A robot's wrist swings in the fork of its forearm. A reducer carries it on the right; on the left this part carries a support bearing and lets two cables through. Datum: the left prong's outer face, measured inward along the hinge.

- The prong is 7 mm thick, with a 44 mm bore and four M3 threads on a 59 mm circle, at 45° to the forearm.
- Bearing: 40 × 52 × 7 mm, lying from 8.5 to 15.5 mm. Its outer ring is fixed in the wrist, and the inner ring must be free to slide, since the reducer sets the position.
- Radial load: about 800 N.
- A cover's foot rests 5 mm outside the datum, with an M3 screw 29.5 mm from the hinge toward the tip.
- A 3 mm setting pin passes 30 mm from the hinge, square to the forearm.
- The prong's tip has a 37 mm radius.
- 300 a year.

Strength hardly matters here: 800 N on a short journal 40 mm outside and 32 mm inside stresses it by only a few MPa. Wear matters, because the bearing's inner ring slides on it. So I turn the stub from C45 steel and blacken it.

The pilot and the journal are cut in one chucking, which keeps the bearing true to the prong's bore. The journal is 0.03 mm under size for a sliding fit, and its shoulder stands 0.5 mm clear of the ring. The 32 mm bore, rounded at both ends, protects the cables.

The flange is 66 mm across, inside the prong's tip, and 5 mm thick, so the cover's foot rests directly on it. It has four counterbored screw holes, one M3 thread for the cover and a 3.4 mm hole for the setting pin.

The part in build123d (millimetres):

```python
"""J5 stub."""

import math
from typing import NamedTuple
from build123d import *

FOREARM_HALF = 46
PRONG_IN = 39
WRIST_HALF = 38


def chained(bends):
    """A closed outline of arcs (start, middle, end) and corners (middle None), with straight lines between them."""
    edges = []
    for (a, mid, b), following in zip(bends, bends[1:] + bends[:1]):
        if mid is not None:
            edges.append(Edge.make_three_point_arc(a, mid, b))
        edges.append(Edge.make_line(b, following[0]))
    return Wire(edges)


def cornered(corners):
    """The polygon through corners (x, y, radius), rounded at each."""
    points, bends = [Vector(c[0], c[1]) for c in corners], []
    for k, (p, (_, _, r)) in enumerate(zip(points, corners)):
        a, b = (points[k - 1] - p).normalized(), (points[(k + 1) % len(points)] - p).normalized()
        half = math.acos(max(-1, a.dot(b))) / 2
        bends.append((p + a * (r / math.tan(half)), p + (a + b).normalized() * (r / math.sin(half) - r), p + b * (r / math.tan(half))) if r else (p, None, p))
    return chained(bends)


def oblong(x0, x1, y0, y1, r):
    return cornered([(x0, y0, r), (x1, y0, r), (x1, y1, r), (x0, y1, r)])


def prism(outline, z0, z1, plane=Plane.XY):
    return Solid.extrude(plane.offset(z0) * Face(outline), plane.z_dir * (z1 - z0))


def rod(d, z0, z1, plane=Plane.XY):
    return Solid.make_cylinder(d / 2, abs(z1 - z0), plane.offset(min(z0, z1)))


def lathed(profile, plane=Plane.XY):
    """The profile (r, z) or (r, z, radius) revolved about the plane's normal."""
    return plane * Solid.revolve(Plane.XZ * Face(cornered([(*p, 0)[:3] for p in profile])), 360, Axis.Z)


PITCH = {3: 0.5, 4: 0.7, 5: 0.8, 6: 1, 8: 1, 10: 1.5, 12: 1, 14: 1, 16: 1, 18: 1, 20: 1, 22: 1, 23: 1}  # M8, and from M12 on: the fine threads of connectors
CLEAR = {3: 3.4, 4: 4.5, 5: 5.5, 6: 6.6}
LEAD_IN, SLIP, PRESS, TIGHT = 0.5, 0.03, 0.01, 0.02  # chamfer of a fit; what comes off a pilot or a sliding journal, what comes off a dowel's press seat, and what is added to the dowel's hole in the link
SLOT_PLAY = (1.5, 2 * SLIP)  # of a dowel in its slot: along, across


def circle_of(pcd, count, start=0, centre=(0, 0)):
    return at_angles(pcd, [start + k * 360 / count for k in range(count)], centre)


def at_angles(pcd, angles, centre=(0, 0)):
    return [(centre[0] + pcd / 2 * math.cos(math.radians(a)), centre[1] + pcd / 2 * math.sin(math.radians(a))) for a in angles]


class Side(NamedTuple):
    """A face that tools come at: at height z over the plane, looking along (1) or against (-1) its normal."""
    z: float
    way: int = 1
    plane: Plane = Plane.XY

    def sunk(self, depth):
        return self._replace(z=self.z - self.way * depth)

    def frame(self, x=0, y=0):
        return Plane(self.plane.from_local_coords((x, y, self.z)), self.plane.x_dir, self.plane.z_dir * self.way)


class Holes(NamedTuple):
    """Drilled, reamed, tapped or flat-bottomed holes; a blind one is drilled deeper than it is tapped or reamed."""
    side: Side
    spots: list
    d: float
    depth: float
    kind: str = "drill"
    through: bool = True
    counterbore: tuple = ()  # diameter, depth
    countersink: float = 0  # diameter

    def solids(self):
        r, over = self.d / 2, 0.5
        mouth = [(r, over)]
        if self.counterbore:
            mouth = [(self.counterbore[0] / 2, 20), (self.counterbore[0] / 2, -self.counterbore[1]), (r, -self.counterbore[1])]
        if self.countersink:
            mouth = [(self.countersink / 2, over), (self.countersink / 2, 0), (r, r - self.countersink / 2)]
        end = [(r, -self.depth - over * self.through), (0, -self.depth - over * self.through)]
        if self.kind == "tap" and not self.through:
            core, floor = r - PITCH[self.d] / 2, -self.depth - 2 * PITCH[self.d]
            end = [end[0], (core, -self.depth), (core, floor), (0, floor - 0.6 * core)]
        if self.kind == "ream" and not self.through:
            core, floor = r - 0.1, -self.depth - 0.6
            end = [end[0], (core, -self.depth), (core, floor), (0, floor - 0.6 * core)]
        cutter = lathed([(0, mouth[0][1]), *mouth, *end])
        return [self.side.frame(*spot) * cutter for spot in self.spots]

    def places(self, frame, lift=0):
        return [frame * self.side.sunk(-lift).frame(*spot).location for spot in self.spots]


class Seat(NamedTuple):
    """A stepped bore: (diameter, depth) from the face inward, with a lead-in at each of its fits."""
    side: Side
    steps: list
    fits: tuple = ()
    centre: tuple = (0, 0)
    over: float = 6  # stock above the face

    def solids(self):
        profile, top = [(0, self.over)], self.over
        for k, (d, depth) in enumerate(self.steps):
            edge = top if k else 0
            profile += [(d / 2 + LEAD_IN, top)] * (top != edge) + [(d / 2 + LEAD_IN, edge), (d / 2, edge - LEAD_IN)] if d in self.fits else [(d / 2, top)]
            profile.append((d / 2, top := -depth))
        return [lathed([*profile, (0, top)], self.side.frame(*self.centre))]


class Spigot(NamedTuple):
    """A round face out to reach, with a stepped hub left standing on it: (diameter, height), the last with a lead-in."""
    side: Side
    reach: float
    steps: list
    over: float = 16

    def solids(self):
        profile, low = [(0, self.over), (self.reach / 2, self.over), (self.reach / 2, 0)], 0
        for d, height in self.steps:
            profile += [(d / 2, low), (d / 2, low := height)]
        profile[-1:] = [(d / 2, low - LEAD_IN), (d / 2 - LEAD_IN, low), (0, low)]
        return [lathed(profile, self.side.frame())]


class Flat(NamedTuple):
    """A milled face or pocket floor: x0, x1, y0, y1 and corner radius; open: no wall stands round it."""
    side: Side
    box: tuple
    over: float = 7
    open: bool = True

    def solids(self):
        ends = sorted((self.side.z, self.side.z + self.side.way * self.over))
        return [prism(oblong(*self.box), *ends, self.side.plane)]


class BackFace(NamedTuple):
    """A round face for screw heads, cut from behind through a bore."""
    side: Side
    d: float
    bore: float
    over: float = 3

    def solids(self):
        return [rod(self.d, 0, self.over, self.side.frame())]


class Groove(NamedTuple):
    """A groove as wide as its cutter, along a path of lines and arcs."""
    side: Side
    path: Wire
    width: float
    depth: float

    def outline(self, inset=0):
        half = self.width / 2 - inset
        return Face(self.path.offset_2d(half), [self.path.offset_2d(-half)] if self.path.is_closed else [])

    def solids(self):
        return [Solid.extrude(self.side.plane.offset(self.side.sunk(self.depth).z) * self.outline(), self.side.frame().z_dir * (self.depth + 1))]


def tapped(side, spots, m, depth, through=False):
    return Holes(side, spots, m, depth, "tap", through)


def machine(features):
    """Cuts the features into the part that is being built."""
    for kinds in ((Flat, Spigot), (Seat, BackFace), (Groove,), (Holes,)):
        if cutters := [solid for feature in features if isinstance(feature, kinds) for solid in feature.solids()]:
            add(cutters, mode=Mode.SUBTRACT)


class Reducer(NamedTuple):
    """A strain wave unit; z = 0 is its output face, and lip, nose, flange and tail follow downward."""
    name: str
    lip: float
    nose: tuple  # diameter, length
    flange: tuple  # diameter, thickness
    tail: tuple  # diameter, length
    screws: tuple  # circle, count, first angle, thread
    output: tuple  # diameter, circle, angles, thread, its depth
    dowel: tuple  # clocks the link on the output: angle on that circle, diameter, length
    shaft: tuple  # diameter, bore, length beyond the tail
    cup: tuple  # the flexspline's diameter, and the depth of its rim
    grams: tuple  # housing, output, input
    posts: tuple = (0, (), 3)  # threads in its back: circle, angles, thread
    sunk: float = 0  # counterbores in the flange's front; negative: in its back
    coupling: tuple = ()  # for a motor's shaft: mouth and floor of the keyed bore, end screw
    keepers: tuple = ()  # angles of sunk M4 screws between the flange's others

    @property
    def near(self):
        return self.lip + self.nose[1]

    @property
    def far(self):
        return self.near + self.flange[1]

    @property
    def length(self):
        return self.far + self.tail[1]

    @property
    def hub(self):
        return self.output[4] + 4

    def flange_spots(self, centre=(0, 0)):
        return circle_of(*self.screws[:3], centre)

    def output_spots(self):
        return at_angles(*self.output[1:3])

    def output_threads(self):
        return tapped(Side(0), self.output_spots(), *self.output[3:])

    def dowel_hole(self, side, depth, fit=TIGHT, through=True):
        return Holes(side, at_angles(self.output[1], self.dowel[:1]), self.dowel[1] + fit, depth, "ream", through)

    def dowel_slot(self, side, depth):
        """A through slot that points at the axis, for a dowel on x: the pilot alone centres the link, and the dowel only clocks it."""
        angle, d, _ = self.dowel
        box = (middle + way * (d + play) / 2 for middle, play in zip(at_angles(self.output[1], [angle])[0], SLOT_PLAY) for way in (-1, 1))
        return Flat(side.sunk(depth + 0.5), (*box, 2.5), depth + 1, False)

    def dowel_seat(self):
        return self.dowel_hole(Side(0), self.dowel[2] / 2, -PRESS, False)

    def keeper_holes(self):
        return Holes(Side(-self.far, -1), at_angles(self.screws[0], self.keepers), CLEAR[4], self.flange[1], counterbore=(7.5, 4.5))

    def post_threads(self):
        circle, angles, m = self.posts
        return tapped(Side(-self.length, -1), at_angles(circle, angles), m, m + 4) if circle < self.tail[0] else tapped(Side(-self.far, -1), at_angles(circle, angles), m, self.flange[1], True)


J5_GEAR = Reducer("strain wave reducer, flat unit 17, 100 to 1, 16 N m, input shaft 10", 2.5, (52, 15), (66, 5), (30, 1.5), (59, 8, 22.5, 3), (44, 31.5, [30 * k for k in range(1, 12)], 3, 6.5), (0, 3, 8), (10, 0, 9.5), (40, 19.5), (210, 90, 45), (59, (0,), 3), -2)
J5_BEARING = (40, 52, 7)
FLOAT = 0.5
J5_ZERO = at_angles(60, [90])
J5_STUB = (66, 5, 44, 32)


def journal(d, z0, z1):
    """A pilot's or journal's part of a profile, with a lead-in at its end z1."""
    return [(d / 2, z0), (d / 2, z1 - math.copysign(LEAD_IN, z1 - z0)), (d / 2 - LEAD_IN, z1)]


def stub_profile(stub, bearing, cheek, reach):
    """z = 0 is the flange's seat; the pilot fills the cheek, the bearing ends at reach."""
    flange, thick, pilot, bore = stub
    seat, shoulder = reach - bearing[2] - FLOAT, pilot / 2 - LEAD_IN - SLIP / 2
    return [(bore / 2, -thick, 2), (flange / 2 - 0.4, -thick), (flange / 2, 0.4 - thick), (flange / 2, 0), *journal(pilot - SLIP, 0, cheek), (shoulder, seat), *journal(bearing[0] - SLIP, seat, reach), (bore / 2, reach, 2)]


J5_BEARING_AT = J5_BEARING[2] + 0.5 - WRIST_HALF
J5_STUB_PROFILE = stub_profile(J5_STUB, J5_BEARING, FOREARM_HALF - PRONG_IN, FOREARM_HALF + J5_BEARING_AT)
J5_STUB_HOLES = [Holes(Side(-J5_STUB[1], -1), circle_of(J5_GEAR.screws[0], 4, 45), CLEAR[3], J5_STUB[1], counterbore=(6, 2)), tapped(Side(-J5_STUB[1], -1), [(J5_GEAR.screws[0] / 2, 0)], 3, J5_STUB[1], True), Holes(Side(-J5_STUB[1], -1), J5_ZERO, CLEAR[3], J5_STUB[1])]
profile = J5_STUB_PROFILE
holes = J5_STUB_HOLES

with BuildPart() as part:
    with BuildSketch(Plane.XZ):
        add(Face(cornered([(*p, 0)[:3] for p in profile])))
    revolve(axis=Axis.Z)
    machine(holes)

result = part.part
```
